Wanted: a steering wheel for the cabin of a toy car, 100,000 a year. It doesn't steer and must not turn. Its spokes should sit level in every car.

It is fixed at the factory to the upright face of the dashboard, through a 2.15 mm square hole in a 1.1 mm wall. There is free room behind the wall. With the middle of that hole as datum, a ledge lies 7.7 mm below and runs toward the seat. The dashboard's cover starts 3.8 mm above and juts out 1.8 mm from the face. A trim strip stands on the ledge from 6 mm off the face. The wheel should be as large as this room allows, and children will poke at it.

With the ledge 7.7 mm below the column, 15 mm is about the largest wheel that fits, and it leaves 0.2 mm. Its top rises past the dashboard's cover, so the column has to hold the rim clear. The rim's plane stands about 4.1 mm off the face, and 1.5 mm remains between rim and cover.

Rim, spokes, hub and column are one ABS moulding, parted through the middle of the rim. The rim is 1.8 mm thick. Three spokes, 2.4 mm wide and 1.2 mm thick, run left, right and down.

The column is a cone from 4 to 3.6 mm across, and its shoulder stops against the wall. From there a 2 mm square stud goes through the hole. The square keeps the wheel from turning, but alone it doesn't set the spokes level. With 0.15 mm of play in the hole the wheel could be staked 4.5° askew, which lifts one side about 1.2 mm above the other, and the stud also goes in a quarter or half turn wrong. So the staking tool has a nest that reaches into the rim from the seat's side, with slots 2.5 mm wide for the three spokes. The wheel enters it only with the single spoke down. The slots' 0.1 mm of play, over the 11 mm inside the rim, lets the spokes tilt 0.5°, and the nest holds them within 1° of level, or 0.3 mm across the wheel, until the head is cold. The stud's end is heat-staked behind the wall, out of sight.

CAD program (FreeCAD, mm):

```python
"""Steering wheel. The origin is the middle of the rim; the hole in the dashboard's face lies at x = -4.13.

The column is x, which points to the seat, and z is up. The square stud keeps the wheel from turning.
The staking tool's nest holds the three spokes level, the single one down, until the stud's head is cold.
"""

import math
import FreeCAD as App
import Part
from FreeCAD import Vector

PEG = 2
STAKE_BRIM, STAKE_HEIGHT = 0.6, 1.1  # the head of a heat-staked stud
TUB_WALL = 1.1
DASH_FACE = 58.2
SEAT_Y = 20
STEERING, STEERING_D, STEERING_RIM = (62.4, -SEAT_Y, 38.2), 15, 1.8


def square(half, x):
    """A square wire across the column at x."""
    corners = [(-half, -half), (half, -half), (half, half), (-half, half)]
    return Part.makePolygon([Vector(x, y, z) for y, z in corners + corners[:1]])


def along_x(half, start, end, taper=0):
    """A square prism from start to end, narrowing by taper degrees."""
    end_half = half - abs(end - start) * math.tan(math.radians(taper))
    return Part.makeLoft([square(half, start), square(end_half, end)], True, True)


def stud(half, start, end, staked):
    """A stud that passes through another piece up to end: staked to a head there, or as moulded, with the same volume."""
    face = Part.Face(square(half, end))
    head = Part.Face(square(half, end).makeOffset2D(STAKE_BRIM))
    way = math.copysign(STAKE_HEIGHT, end - start)
    if staked:
        return [along_x(half, start, end, 0.6), head.extrude(Vector(way, 0, 0))]
    return [along_x(half, start, end + 1.1 * way * head.Area / face.Area, 0.6)]


staked = True

reach = DASH_FACE + 0.07 - STEERING[0]
radius = (STEERING_D - STEERING_RIM) / 2

rim = Part.makeTorus(radius, STEERING_RIM / 2, Vector(0, 0, 0), Vector(1, 0, 0))
spokes = [
    Part.makeBox(1.2, 2 * radius, 2.4, Vector(-0.6, -radius, -1.2)),
    Part.makeBox(1.2, 2.4, radius, Vector(-0.6, -1.2, -radius)),
]
hub = Part.makeCone(2.8, 2.2, 1.3, Vector(0, 0, 0), Vector(1, 0, 0))
column = Part.makeCone(2, 1.8, -reach, Vector(0, 0, 0), Vector(-1, 0, 0))
peg = stud(PEG / 2, reach, reach - TUB_WALL - 0.03, staked)

result = rim.multiFuse(spokes + [hub, column] + peg).removeSplitter()
Part.show(result)
```
